Design the piece that carries a track sprocket on a hydraulic motor's shaft. All lengths are in mm from the motor's mounting face.

- Shaft: 1:10 taper, 35 across at 10, ending at 68. A 6 mm wide key stands up to 18.2 from the axis. An M20 x 1.5 nut with a washer, 50 across, pulls with 90 kN.
- Sprocket: 20 thick, from 44 to 64, bore 60. It has eight 11 mm holes on a 90 circle for M10 x 35 bolts with 4 mm washers, put in from outboard.
- The motor's mounting bolts stand on a 106.4 circle, with heads reaching out to 30.
- The mounting plate has an 82.6 bore from 0 to 20.
- Torque: 750 N m peak, both ways. Radial pull of the track: up to 17.4 kN, when it catches a stone.
- Mud and water.
- 240 a year.

The taper should carry the torque by friction, with the key in reserve. At 90 kN it holds 90,000 x 0.12 x 0.016 / 0.17 = 1,000 N m. That presses on the bore with about 90 MPa, so I take 42CrMo4, bought quenched and tempered, and turn it.

The hub is 58 long and sits from 11 to 69. It overhangs the taper's end by 1 mm, so the nut always pulls it tight and never bottoms on the shaft.

The barrel is 59.9 across; it centres the sprocket, and catches it if the bolts ever slip. The flange is 114 across and 12 thick, from 32 to 44. That clears the motor's bolt heads by 2 mm and puts the sprocket in its place.

Eight M10 threads go through the flange, and each bolt enters by 11 mm. At 33 kN a bolt, friction holds 8 x 33 x 0.15 x 45 = 1,800 N m, over twice the peak. It takes the radial pull too: with the peak torque, the worst bolt sees 17.4 / 8 + 750 / 45 / 8 = 4.3 kN and holds 33 x 0.15 = 5.0 kN.

The 6 mm keyway runs right through, so it can be broached.

The part in CadQuery (millimetres):

```python
"""Sprocket hub. z = 0 is its inboard end, 11 mm from the motor's mounting face, and z runs outboard.
Its 1:10 taper bore is widest at z = 0, so it goes on one way only; the keyway lies on +x."""

import cadquery as cq

SPROCKET_T = 20
HUB_D, HUB_FLANGE_D, HUB_FLANGE_T, HUB_DRAW = 60, 114, 12, 1  # it overhangs the taper by HUB_DRAW, so the nut draws it tight
HUB_PILOT_PLAY, HUB_BOLTS, HUB_PCD = 0.1, 8, 90
MOTOR_U = 54  # from the motor's mounting face to the sprocket's middle
SHAFT_D = 35
TAPER = 0.1
TAPER_START = 10
TAPER_L = 58
KEY_W = 6
KEYWAY_TOP = 18.5
HUB_L, HUB_START = TAPER_L, TAPER_START + HUB_DRAW
HUB_SEAT = MOTOR_U - SPROCKET_T / 2 - HUB_START
HUB_BORE = (SHAFT_D - TAPER * HUB_DRAW, SHAFT_D - TAPER * (HUB_DRAW + HUB_L))
LEAD_IN = 1

flange = cq.Workplane("XY", origin=(0, 0, HUB_SEAT - HUB_FLANGE_T)).circle(HUB_FLANGE_D / 2).extrude(HUB_FLANGE_T)
bore = cq.Workplane(obj=cq.Solid.makeCone(HUB_BORE[0] / 2, HUB_BORE[1] / 2, HUB_L))
keyway = cq.Workplane("XY").box(KEYWAY_TOP, KEY_W, HUB_L, centered=(False, True, False))
bolts = cq.Workplane("XY").polarArray(HUB_PCD / 2, 0, 360, HUB_BOLTS).circle(10 / 2).extrude(HUB_L)

hub = cq.Workplane("XY").circle((HUB_D - HUB_PILOT_PLAY) / 2).extrude(HUB_L).union(flange).cut(bore)
hub = hub.faces("<Z").edges().chamfer(LEAD_IN / 2)
hub = hub.faces(">Z").edges(cq.selectors.RadiusNthSelector(-1)).chamfer(LEAD_IN / 2)
hub = hub.edges("%CIRCLE").edges(cq.selectors.RadiusNthSelector(-1)).chamfer(LEAD_IN / 2)
hub = hub.cut(keyway).cut(bolts)

result = hub
```
